If the lift of our rack carrier ever runs past its lower end, two posts have to catch the lifting plate before anything else touches.

The post stands on a 12 mm aluminium deck, whose top is the datum. A 9 mm hole there lets an M8 screw up from below. At its lowest working position the steel lifting plate's flat underside is 71 mm above the deck, and the plate should be caught 1 mm lower. Beside one of the posts an encoder 38 mm across hangs 34 mm down from the plate, with its axis 40 mm from the post's, so its case comes to 21 mm from that axis. Nothing else comes within 35 mm of either post's axis.

At worst the drive pushes down with 12 kN on top of 5.3 kN of weight, shared by both posts: about 8.7 kN each. Make it 600 a year, for dry indoor use.

Height follows at once: 71 less 1 is 70 mm. The diameter follows from the softer neighbour. A 20 mm bar with a 1 mm chamfer stands on the ring between 18 and the deck's 9 mm hole, 191 mm². At 8.7 kN the aluminium sees 46 MPa, well below yield.

The post carries only compression, so free-cutting steel is strong enough and quick to turn. It is cut from 20 mm bar, with a blackened finish.

An M8 thread 20 deep in the lower end takes the screw from below and leaves the upper face whole for the plate to land on. Small chamfers at both ends keep burrs off the two seats.

The part in CadQuery (millimetres):

```python
"""Stop pillar."""

import cadquery as cq

HEIGHT = 320
RING_T = 5
MAT_T = 3
TRAY_T = 10
SLEW_H = 28
SLEW_STEP = 7
UNDERRUN = 1
LIFT_PLATE_T = 12
PILLAR_D = 20
ROD_THREAD = 20
DECK_Z = 172
DECK_T = 12
PITCH = {3: 0.5, 4: 0.7, 5: 0.8, 6: 1, 8: 1.25}
DECK_TOP = DECK_Z + DECK_T
RING_Z = HEIGHT - MAT_T - RING_T
TRAY_Z = RING_Z - TRAY_T
SLEW_Z = TRAY_Z - SLEW_H - SLEW_STEP
LIFT_PLATE_Z = SLEW_Z - LIFT_PLATE_T
PILLAR_L = LIFT_PLATE_Z - UNDERRUN - DECK_TOP


def blind_thread(body, face, thread, depth):
    """Tapped from the face; the core hole runs three pitches further."""
    core = round(thread - PITCH[thread] + 0.01, 1)
    return body.faces(face).workplane().cboreHole(core, thread, depth, depth + 3 * PITCH[thread])


d = PILLAR_D
length = PILLAR_L

rod = (
    cq.Workplane("XY")
    .circle(d / 2)
    .extrude(length)
    .faces("<Z").edges().chamfer(1)
    .faces(">Z").edges().chamfer(0.5)
)
rod = blind_thread(rod, "<Z", 8, ROD_THREAD)

result = rod
```
